- Ties together the two pivots of a hand tube bender. Two cast handles slide on its top face and turn on pins that must stay fast in it.
- Datum: the top face and the line through both pins, which stand 47 mm apart. This distance sets the gap that grips the tube.
- Each pin has a 7.9 mm body that ends 5 mm below the top face in a 118° shoulder. Under it is a 6 mm tail, to be spread from below and finish flush.
- A lug on one handle stops against the long edge, 9 mm from the pins' line. It lies 7.5 to 18.5 mm from one pin and reaches 5 mm down.
- Each pin is tipped along the pins' line with 6.7 N m; no set at 1.5 times that.
- Room below the top face: 14 mm.
- Used with grease, in damp vans.
- 30,000 a year.

A flat bar with round ends does this job, so it is blanked from S235 mild steel strip and zinc plated against the damp.

The pin sets the thickness. A 5 mm socket, the 118° cone, a short 6 mm hole and a 1.5 mm countersink for the spread tail add up to 8 mm. The socket is 7.88 mm, a 0.02 mm press on the pin, and a chamfer to 8.4 mm leads the pin in.

The lug fixes one edge at 9 mm. Making the other edge match gives 18 mm and leaves 4.5 mm of steel beside the 9 mm countersink. Across that narrowest section, 6.7 N m / 96 mm³ gives about 70 MPa, well under the yield of 235 MPa, also at 1.5 times the load.

A 6 mm hole is small to punch through 8 mm of steel, so the holes are drilled and reamed. Both are made in one holding, which keeps the 47 mm true.

The model, in OpenSCAD:

```openscad
// Link. z = 0 is the underside; the brief's datum, the top face, is at z = LINK_T, and the pins' line runs along x.

$fn = 96;

BORE = 8; // of the handles, which turn on the pins; not a hole in the link
LINK_PITCH = 47;
LINK_W = 18;
LINK_T = 8;
PIN_D = BORE - 0.1;
SOCKET_D = PIN_D - 0.02;
SOCKET_L = 5; // the pin's full body is pressed this deep into the link and carries the bending
TAIL_D = 6; // riveted tail
SINK_D = 9; // the tail's countersink
DRILL_POINT = 118; // the shoulder seats on the drill's cone
MOUTH_D = 8.4; // chamfer that leads the pin into the link

eps = 0.01;

// From the top: the pin's socket, the cone that its shoulder seats on, and the tail's countersink
module pin_hole() {
    seat_z = LINK_T - SOCKET_L;
    seat_h = (SOCKET_D - TAIL_D) / 2 / tan(DRILL_POINT / 2);

    rotate_extrude()
        polygon([
            [0, LINK_T + eps],
            [MOUTH_D / 2 + eps, LINK_T + eps],
            [SOCKET_D / 2, LINK_T - (MOUTH_D - SOCKET_D) / 2],
            [SOCKET_D / 2, seat_z],
            [TAIL_D / 2, seat_z - seat_h],
            [TAIL_D / 2, (SINK_D - TAIL_D) / 2],
            [SINK_D / 2 + eps, -eps],
            [0, -eps]
        ]);
}

module link() {
    difference() {
        hull()
            for (x = [-LINK_PITCH / 2, LINK_PITCH / 2])
                translate([x, 0, 0])
                    cylinder(d = LINK_W, h = LINK_T);

        for (x = [-LINK_PITCH / 2, LINK_PITCH / 2])
            translate([x, 0, 0])
                pin_hole();
    }
}

link();
```
